The last gear of a robot's tilt drive turns with the joint, at up to 42 rpm in oil, and carries 200 N m steadily and 400 N m at peak; the yearly need is 1,500. Its datum is the outer face of the joint bearing's inner ring, which it must clamp: a 13.96 mm spigot reaches 7.5 mm outward from there, with six M8 screws on a 37 mm circle, at 0, 45, 135, 180, 225 and 315°, and two 10 mm dowels on a 35 mm circle, at 90 and 270°. A fixed retainer, 99 mm across, fills the space up to 4 mm above the datum outside a 71 mm bore, and the bearing's boss below it is 97 mm across; the 17-tooth pinion (module 2.5, 25°, shift +0.3) stands 82.5 mm away, has full teeth from −10.5 to +9.7 mm, where the 108 mm wheel on its shaft begins, and turns 2.88 times as fast.

The centre distance gives 49 teeth with a shift of −0.3, and a tip circle of 126 mm. At peak the tooth force is 400 N m / 61.25 mm = 6.5 kN.

To keep that force near the bearing, the gear is a bell. Its rim reaches back over the retainer and the boss, so the 19.5 mm wide teeth are centred about 6 mm from the bearing's middle. The rim's 101 mm bore passes the retainer by 1 mm, and 6.9 mm of metal stays under the teeth.

The web is 4.5 mm thick and clears the retainer by 0.5 mm and the pinion's wheel by 0.7 mm; at the 58 mm hub it sees 17 MPa of shear at peak. The hub goes through the retainer and clamps the bearing's inner ring. A 52 mm recess seats the screw heads.

Turned, hobbed and case-hardened 16MnCr5 runs with its teeth unground. Only the bore, the hub's face and the dowel holes are ground, to centre the gear, seat it square on the bearing's ring and hold the dowels tight.

CAD program (CadQuery, mm):

```python
"""Output gear. Heights count outward from the middle of the joint; the brief's datum is GEAR_FACE, at 75.5."""

import math
import cadquery as cq

LEAD_IN = 0.5
PIN_GRIP = 0.02
METRIC = {3: (0.5, 2.5, 3.4, 5.5, 2.5), 4: (0.7, 3.3, 4.5, 7, 3), 5: (0.8, 4.2, 5.5, 8.5, 4), 6: (1, 5, 6.6, 10, 5), 8: (1.25, 6.8, 9, 13, 6)}


def circle(radius, angles, centre=(0, 0)):
    return [(centre[0] + radius * math.cos(math.radians(a)), centre[1] + radius * math.sin(math.radians(a))) for a in angles]


SPUR_PRESSURE = 25
LAST_M = 2.5
OUTPUT_Z = 49
LAST_SHIFT = 0.3
BACKLASH = 0.015  # taken off each gear; the flanks run as hardened, since the shop grinds no teeth
TILT_BEARING = (50, 80, 13)
SHOULDER_Y = 62.5
GEAR_FACE = SHOULDER_Y + TILT_BEARING[2]
GEAR_SPIGOT = 14
DRIVE_SCREWS, DRIVE_TAP = circle(18.5, (0, 45, 135, 180, 225, 315)), (8, 17.5)
DRIVE_PINS = circle(17.5, (90, 270))
DRIVE_PIN_SIZE = (10, 50)
GEAR_RIM_Y, GEAR_WEB_Y, GEAR_Y, GEAR_RIM_D, GEAR_HUB_D, GEAR_SEAT_Y, GEAR_SEAT_D = 65, 80, 84.5, 101, 58, 83.5, 52


def involute(angle):
    return math.tan(angle) - angle


def half_tooth(module, teeth, pressure, thickening, radius):
    """Half the angle that a tooth takes up at this radius."""
    base = module * teeth / 2 * math.cos(pressure)
    return (math.pi / 2 + thickening - BACKLASH / module) / teeth + involute(pressure) - involute(math.acos(min(base / radius, 1)))


def tip_d(module, teeth, shift=0):
    return module * (teeth + 2 + 2 * shift)


def gear_outline(workplane, module, teeth, shift=0):
    """A spur gear with round roots and a tooth on +x."""
    tip = tip_d(module, teeth, shift) / 2
    root, pitch, pressure = tip - 2.25 * module, 2 * math.pi / teeth, math.radians(SPUR_PRESSURE)
    foot = max(module * teeth / 2 * math.cos(pressure), root + 0.15 * module)
    radii = [foot + (tip - foot) * share for share in (0, 0.15, 0.4, 0.7, 1)]
    flank = [(r, half_tooth(module, teeth, pressure, 2 * shift * math.tan(pressure), r)) for r in radii]

    def at(r, angle):
        return (r * math.cos(angle), r * math.sin(angle))

    outline = workplane.moveTo(*at(foot, -flank[0][1]))
    for k in range(teeth):
        middle = k * pitch
        rising = [at(r, middle - a) for r, a in flank]
        falling = [at(r, middle + a) for r, a in flank[::-1]]
        outline = (
            outline.spline(rising[1:], includeCurrent=True)
            .lineTo(*falling[0])
            .spline(falling[1:], includeCurrent=True)
            .threePointArc(at(root, middle + pitch / 2), at(foot, middle + pitch - flank[0][1]))
        )
    return outline.close()


DRIVE_PIN_HOLE = DRIVE_PIN_SIZE[0] - PIN_GRIP  # the dowels are tight in it

# Hub, web and the inside of the rim
body = (
    cq.Workplane("XZ")
    .polyline([
        (GEAR_SPIGOT / 2, GEAR_SEAT_Y),
        (GEAR_SPIGOT / 2, GEAR_FACE + LEAD_IN),
        (GEAR_SPIGOT / 2 + LEAD_IN, GEAR_FACE),
        (GEAR_HUB_D / 2, GEAR_FACE),
        (GEAR_HUB_D / 2, GEAR_WEB_Y),
        (GEAR_RIM_D / 2, GEAR_WEB_Y),
        (GEAR_RIM_D / 2, GEAR_RIM_Y + LEAD_IN),
        (GEAR_RIM_D / 2 + LEAD_IN, GEAR_RIM_Y),
        (GEAR_RIM_D / 2 + 4, GEAR_RIM_Y),
        (GEAR_RIM_D / 2 + 4, GEAR_Y),
        (GEAR_SEAT_D / 2, GEAR_Y),
        (GEAR_SEAT_D / 2, GEAR_SEAT_Y),
    ])
    .close()
    .revolve(360, (0, 0, 0), (0, 1, 0))
)

# Toothed ring
toothing = (
    gear_outline(cq.Workplane("XY", origin=(0, 0, GEAR_RIM_Y)), LAST_M, OUTPUT_Z, -LAST_SHIFT)
    .moveTo(0, 0)
    .circle(GEAR_RIM_D / 2 + 2)
    .extrude(GEAR_Y - GEAR_RIM_Y)
)

# Screw and dowel holes, from the seat through the hub
result = (
    body.union(toothing)
    .copyWorkplane(cq.Workplane("XY", origin=(0, 0, GEAR_SEAT_Y)))
    .pushPoints(DRIVE_SCREWS)
    .hole(METRIC[DRIVE_TAP[0]][2])
    .pushPoints(DRIVE_PINS)
    .hole(DRIVE_PIN_HOLE)
)
```
